In each drive of a small toy, one gear has to turn the motion from the lengthwise motor to the cross shafts and slow it 3:1. It then drives the next wheel.

Datum: the thrust seat on the gear's own pin, z along the pin, mm.

- Pin: 1.0 diameter, fixed. A second thrust face is at z = 3.72.
- Motor pinion: 8 teeth, module 0.3, 20 degrees, profile shift +0.35, tip diameter 3.2. Its axis crosses the pin at right angles at z = 2.5, and its teeth lie 2.5 to 4.2 from the pin.
- Next wheel: 24 teeth, module 0.3, 20 degrees, profile shift -0.35, tip diameter 7.7, at 4.85 centres on the side away from the motor, z = 1.95 to 3.15, with 0.15 of end play each way. It must be turned at a third of this gear's speed.
- Axle of the toy's wheel: 1.5 diameter where it passes this gear, parallel to the pin at 4.85 centres, a quarter turn round the pin from the next wheel.

It runs at 6,700 rpm, greased. The torque is 0.6 mN m with the motor stalled, and up to 1.0 mN m when a child scrubs the wheel. Each toy has two drives, so 400,000 gears a year.

A right-angle mesh can be a bevel or a crown. The crown is chosen because its mate is then a plain spur pinion, which need not be set along its own axis.

Twenty-four crown teeth stand on a disc 7.84 mm across and 0.8 mm thick. They are 0.7 mm high and mesh 0.6 mm deep. The mesh pushes the gear back against its seat, and that sets the depth. Their flanks change slope with the radius to suit the pinion. The disc's edge passes the axle with 0.18 mm to spare.

An 8-tooth pinion rises from the same disc and gives the next 3:1. That wheel passes over the crown teeth with about 0.45 mm to spare. Its end play can take 0.15 mm of that, and this gear can rise at most 0.1 mm before its disc meets the tips of the motor pinion, which leaves about 0.2 mm. The pinion's end is chamfered so that the wheel slides on.

The gear is 3.55 mm long between thrust faces 3.72 mm apart, and its bore is 1.05 mm. Only 0.4 mm of wall remains between bore and tooth root, so it is moulded in PA6, which fills such thin places, through a pin gate.

The model, in CadQuery:

```python
"""Crown gear."""

from math import acos, cos, pi, radians, sin, tan
import cadquery as cq

MODULE = 0.3
PINION_TEETH = 8
WHEEL_TEETH = 24
SHIFT = 0.35
PINION_TIP_R = 1.6
PRESSURE, PINION_FLARE, TOOTH_LEAD = radians(20), 0.04, 0.2
STAGE = WHEEL_TEETH / PINION_TEETH
PIN_D = 1
PIN_PLAY = 0.05
CROWN_R, CROWN_DISC, CROWN_TOOTH, CROWN_FACE, CROWN_L = 3.92, 0.8, 0.7, 0.47, 3.55
CROWN_DEPTH = 2 * MODULE
CROWN_BACKLASH = 0.06
MOTOR_X = 4.8
CROWN_SEAT = MOTOR_X - PINION_TIP_R + CROWN_DEPTH - CROWN_TOOTH - CROWN_DISC


def both_sides(half):
    """A whole outline from the points of its left half."""
    return [*half, *((-x, y) for x, y in reversed(half))]


def bore(d, length, lead=0.3):
    """A cored hole from its mouth at z = 0, with a lead-in."""
    mouth = d / 2 + 0.75 * lead
    return cq.Workplane("XY").circle(d / 2).extrude(length).union(
        cq.Workplane(obj=cq.Solid.makeCone(mouth, mouth - lead, lead))
    )


def half_tooth(r):
    """Half the angle that an involute pinion tooth fills at the radius r; the pinions are shifted out."""
    pitch = MODULE * PINION_TEETH / 2
    involute = lambda a: tan(a) - a
    return MODULE * (pi / 2 + 2 * SHIFT * tan(PRESSURE)) / (2 * pitch) + involute(PRESSURE) - involute(acos(min(pitch * cos(PRESSURE) / r, 1)))


def pinion_outline():
    """Involute teeth of 20 degrees, flared below the base circle."""
    tip, pitch = PINION_TIP_R, MODULE * PINION_TEETH / 2
    base, root = pitch * cos(PRESSURE), pitch - MODULE * (1.25 - SHIFT)
    half = lambda r: half_tooth(r) + PINION_FLARE * (max(base - r, 0) / (base - root)) ** 2 / r
    point = lambda r, a: (r * cos(a), r * sin(a))
    flank = [root, (root + base) / 2, base, (2 * base + tip) / 3, (base + 2 * tip) / 3, tip]
    step = 2 * pi / PINION_TEETH
    outline = cq.Workplane("XY").moveTo(*point(root, step / 2 - half(root)))
    for k in range(PINION_TEETH):
        a = (k + 0.5) * step
        outline = (
            outline.spline([point(r, a - half(r)) for r in flank[1:]], includeCurrent=True)
            .threePointArc(point(tip, a), point(tip, a + half(tip)))
            .spline([point(r, a + half(r)) for r in flank[-2::-1]], includeCurrent=True)
            .threePointArc(point(root, a + step / 2), point(root, a + step - half(root)))
        )
    return outline.close()


def led_in_pinion(length):
    """A pinion whose teeth are chamfered at the end that the next wheel slides over."""
    end_r = PINION_TIP_R - TOOTH_LEAD
    cone = cq.Solid.makeCone(end_r + length, end_r, length)
    return pinion_outline().extrude(length).intersect(cq.Workplane(obj=cone))


def crown_section(r):
    """A crown tooth at the radius r: there it is a rack that rolls on the pinion at r / STAGE, with the pressure angle of that circle."""
    rolling = r / STAGE
    slope = tan(acos(MODULE * PINION_TEETH / 2 * cos(PRESSURE) / rolling))
    on_pitch = pi * r / WHEEL_TEETH - rolling * half_tooth(rolling) - CROWN_BACKLASH / 2
    half = lambda z: on_pitch + (MOTOR_X - CROWN_SEAT - z - rolling) * slope
    points = both_sides([(half(z), z) for z in (CROWN_DISC, CROWN_DISC + CROWN_TOOTH)])
    return cq.Wire.makePolygon([cq.Vector(r, y, z) for y, z in points], close=True)


# 24 crown teeth and a pinion of 8, free on its pin
tooth = cq.Solid.makeLoft([crown_section(CROWN_R - CROWN_FACE), crown_section(CROWN_R - 0.05)], True)
teeth = cq.Workplane("XY").polarArray(0, 0, 360, WHEEL_TEETH).eachpoint(lambda loc: tooth.moved(loc))

result = (
    cq.Workplane("XY")
    .circle(CROWN_R)
    .extrude(CROWN_DISC)
    .union(teeth)
    .union(led_in_pinion(CROWN_L))
    .cut(bore(PIN_D + PIN_PLAY, CROWN_L))
)
```
